- Carries a light sheet chute down which wet milk packs slide into a conveyor.
- Datum: the chute's upper end, measured along its underside, which falls 27°.
- The part lies across under the chute, 275 mm down from that end, and is the chute's only support. The chute is stainless, 89 mm wide, and can be welded to it.
- The conveyor's side plates, 4 mm thick, have inner faces 174 mm to each side of the chute's middle. They can take M6 screws, 16 mm long, wherever the part needs them.
- Packs weigh next to nothing. The worst load is a cleaner's hand on the upper end, 100 N.
- Always wet.
- One for each machine, 12 a year.

The hand at the upper end tries to turn this bar, not to bend it: 100 N × 275 mm = 27.5 N m. A round bar with one screw in each end would hold that by friction alone, and the chute would droop.

So I use flat bar, 40 by 20 mm, laid along the chute's slope. Its wide face gives a good seat for the weld. One end has a second M6 thread, 20 mm down the slope from the first. The pair takes the turning load as 27.5 / 0.02 = 1.4 kN on each screw, well within an M6. One screw is enough at the other end.

The bar is sawn to 348 mm, its ends are squared, and the threads are tapped 15 mm deep. The screws reach 12 mm in. It is 304, like the chute, because it never dries.

The part in build123d (millimetres):

```python
"""Chute bar.

x runs down the chute's slope, y across the chute, z square to its underside and upward. The origin is on the axis of the first screws,
midway between the side plates, 275 mm down the slope from the chute's upper end and 10 mm under its underside."""

import math
from build123d import *

SIDES = (-1, 1)
PITCH = {3: 0.5, 4: 0.7, 5: 0.8, 6: 1, 8: 1.25, 10: 1.5, 12: 1.75, 16: 2, 24: 3}
PLATE_OUT = 178
PLATE_THICK = 4
PLATE_IN = PLATE_OUT - PLATE_THICK
SPACER_D = 20
CHUTE_STAY = 20
WAY = {"X": Vector(1, 0, 0), "Y": Vector(0, 1, 0), "Z": Vector(0, 0, 1)}
FACING = {"+Z": Rot(0, 0, 0), "-Z": Rot(180, 0, 0), "+X": Rot(0, 90, 0), "-X": Rot(0, -90, 0), "+Y": Rot(-90, 0, 0), "-Y": Rot(90, 0, 0)}
CENTRE = ((0, 0),)


def across(axis, along):
    """The sketch plane square to an axis. Its coordinates are (y, z), (x, z) or (x, y)."""
    return {"X": Plane.YZ.offset(along), "Y": Plane.XZ.offset(-along), "Z": Plane.XY.offset(along)}[axis]


def outline(*corners):
    """A sketch through (u, v) or (u, v, corner radius)."""
    with BuildSketch() as sketch:
        Polygon(*[c[:2] for c in corners], align=None)
        for u, v, radius in (c for c in corners if len(c) == 3):
            fillet(sketch.vertices().sort_by_distance((u, v, 0))[0], radius)
    return sketch.sketch


def window(u0, u1, v0, v1, radius=0):
    return outline(*[(u, v, radius) if radius else (u, v) for u, v in ((u0, v0), (u1, v0), (u1, v1), (u0, v1))])


def slab(axis, a, b, sketch, mode=Mode.ADD):
    extrude(across(axis, min(a, b)) * sketch, abs(b - a), dir=WAY[axis], mode=mode)


def block(x0, x1, y0, y1, z0, z1, mode=Mode.ADD):
    slab("Z", z0, z1, window(x0, x1, y0, y1), mode)


def turned(profile, axis="Z", places=CENTRE, mode=Mode.ADD):
    """Revolves a profile of (radius, height along the axis) at each place."""
    with BuildPart() as body:
        revolve(Plane.XZ * outline(*profile), Axis.Z)
    add([Pos(across(axis, 0).from_local_coords(p)) * FACING["+" + axis] * body.part for p in places], mode=mode)


def tapped(axis, d, mouth, depth, places=CENTRE, pitch=None):
    """A blind metric thread, drilled three pitches deeper."""
    pitch = pitch or PITCH[d]
    way, core = math.copysign(1, depth), round(d - pitch + 0.01, 1)
    end, floor = mouth + depth, mouth + depth + way * 3 * pitch
    turned([(0, mouth), (d / 2, mouth), (d / 2, end), (core / 2, end), (core / 2, floor), (0, floor + way * 0.3 * core)], axis, places, Mode.SUBTRACT)


def both(size, about=0):
    return about - size, about + size


def spacer_ends():
    for side in SIDES:
        tapped("Y", 6, side * PLATE_IN, -side * 15)


with BuildPart() as p:  # a second screw in the +Y end keeps it from swivelling
    block(-SPACER_D / 2, CHUTE_STAY + SPACER_D / 2, *both(PLATE_IN), *both(SPACER_D / 2))
    spacer_ends()
    tapped("Y", 6, PLATE_IN, -15, [(CHUTE_STAY, 0)])

result = p.part
```
